Inside a vibrating parts platform, flat spring leaves 0.8 mm thick and 40 mm wide let an upper stage hop 1 mm up and down on a lower one, at up to 60 Hz. This part holds a leaf off a stage at each clamping point, where the leaf has two holes for M3 screws, 24 mm apart across its width. A drive coil needs 16.8 mm between the stages, with the leaf midway. Clamping points are 54 mm apart along the leaf, and at least 44 mm between them must stay free to bend; each point then sees about 46 N and 1 N m. The yearly need is 480.

The coil's space fixes the height: (16.8 - 0.8) / 2 = 8 mm on each side of the leaf. The free length fixes the other limit, since 54 - 44 leaves 10 mm for the clamped land.

I make the block the leaf's full 40 mm width. If it were narrower, the leaf's edges would bend further back than its middle, and the spring rate would depend on how it was clamped.

It is laser-cut from 8 mm aluminium plate, and the two 3.4 mm holes are drilled in a jig. The leaf bends over the block's long edges millions of times, and a sharp edge there would notch it. Tumbling rounds all edges in one batch, and anodising follows.

The model, in build123d:

```python
"""Leaf spacer."""

from build123d import *

SIDES = (-1, 1)
CLEAR = {2.5: 2.9, 3: 3.4, 4: 4.5, 5: 5.5, 6: 6.6, 8: 9, 10: 11}  # ISO 273, medium
LIFT_W = 40
SPACER_H = 8
CLAMP_W = 10
CLAMP_SCREWS = 24
X = Vector(1, 0, 0)
Z = Vector(0, 0, 1)
UP = (Align.CENTER, Align.CENTER, Align.MIN)


def facing(point, way, x_dir=None):
    """A place whose z points along way; if that is level, its y points up."""
    way = Vector(way).normalized()
    return Location(Plane(Vector(point), x_dir or (X if abs(way.Z) > 0.999 else Z.cross(way)), way))


def level(points, z):
    return [(x, y, z) for x, y in points]


def pegs(points, way, d, length, mode=Mode.ADD):
    with Locations(*[facing(p, way) for p in points]):
        Cylinder(d / 2, length, align=UP, mode=mode)


def holes(points, way, d, depth):
    pegs(points, way, d, depth, Mode.SUBTRACT)


def prism(points, plane, amount, mode=Mode.ADD, both=False):
    """Extrudes a polygon, whose corners may carry a radius as their third number."""
    extrude(plane * rounded_polygon(points), amount=amount, dir=plane.z_dir, mode=mode, both=both)


def rounded_polygon(points):
    with BuildSketch(mode=Mode.PRIVATE) as shape:
        corners = [p[:2] for p in points]
        turning = sum(a[0] * b[1] - a[1] * b[0] for a, b in zip(corners, corners[1:] + corners[:1]))
        Polygon(*(corners if turning > 0 else corners[::-1]), align=None)
        for p in points:
            if len(p) > 2 and p[2]:
                fillet(shape.vertices().sort_by_distance((p[0], p[1], 0))[0], p[2])
    return shape.sketch


def clamp_screws(middles):
    """Two in each clamp of a flat leaf."""
    return [(x, y + s * CLAMP_SCREWS / 2) for x, y in middles for s in SIDES]


length = CLAMP_W
width = LIFT_W
t = SPACER_H
corner = 0
openings = [(CLEAR[3], clamp_screws([(0, 0)]))]

with BuildPart() as plate:
    prism([(i * length / 2, j * width / 2, corner) for i, j in ((-1, -1), (1, -1), (1, 1), (-1, 1))], Plane.XY, t)
    for d, points in openings:
        holes(level(points, 0), Z, d, t)

result = plate.part
```
